Lid for an ejector block with three suction chambers. Air enters through it, and rubber tongues beneath must be able to shut its openings. Datum: the block's inlet end, on its centre line.
- Block: 138 x 80 mm, M3 threads at 21, 48, 75, 102 and 129 mm, ±34.3 mm.
- A 1.5 mm rubber sheet lies in a 1.15 mm recess, from 17 to 133 mm and 62.6 mm wide. The lid must press it until metal meets metal.
- The sheet's three tongues hinge at 23, 55 and 87 mm. Each is 18 mm long, away from the datum, and 53 mm wide.
- Suction: about 1,100 l/min in all, with little loss.
- Above the block the bar's roof leaves 14 mm within 32 mm of the centre line, and 5.5 mm further out, screw heads included.
- 300 a year.

The lid has to stay flat between its screws while it squeezes rubber by 0.35 mm, so I use 4 mm plate and not thin sheet. That leaves 1.5 mm under the low sides of the roof, where the M3 heads are countersunk flush, and 10 mm over the air holes.

Each tongue covers a row of four 10 mm holes, 13 mm apart, centred 11 mm from its hinge. They end 2 mm inside the tongue's tip and its sides, so the rubber seals all round. Several round holes also leave bars between them that keep the tongue from being sucked through.

Twelve holes give 942 mm². At 1,100 l/min the air moves at about 19 m/s, a loss of a few tenths of a kilopascal.

The plate measures 122 x 80 mm with 3 mm corners. It is laser cut from 5052-H32, then drilled and countersunk in a jig. Tumbling takes off the burrs, which would hold a tongue open.

The model, in CadQuery:

```python
"""Port plate."""

import cadquery as cq

M3_CLEAR = 3.4
M3_SINK = 6.72
BLOCK_W = 80
STAGES = [(22, 46), (54, 78), (86, 127)]  # the three suction chambers, from and to
PLATE_FROM, PLATE_TO, PLATE_T, PLATE_R = 14, 136, 4, 3
PLATE_SCREWS = [(21 + 27 * i, side * 34.3) for side in (-1, 1) for i in range(5)]
FLAP_ROOTS = [start + 1 for start, _ in STAGES]
SUCTION_D, SUCTION_HOLES, SUCTION_PITCH = 10, 4, 13
SUCTION_XS = [root + 11 for root in FLAP_ROOTS]
SUCTION_YS = [(i - (SUCTION_HOLES - 1) / 2) * SUCTION_PITCH for i in range(SUCTION_HOLES)]

plate = (
    cq.Workplane("XY", origin=((PLATE_FROM + PLATE_TO) / 2, 0, 0))
    .box(PLATE_TO - PLATE_FROM, BLOCK_W, PLATE_T, centered=(True, True, False))
    .edges("|Z")
    .fillet(PLATE_R)
    .faces(">Z")
    .workplane(origin=(0, 0, PLATE_T))
    .pushPoints([(x, y) for x in SUCTION_XS for y in SUCTION_YS])
    .hole(SUCTION_D)
    .faces(">Z")
    .workplane(origin=(0, 0, PLATE_T))
    .pushPoints(PLATE_SCREWS)
    .cskHole(M3_CLEAR, M3_SINK, 90)
)

result = plate
```
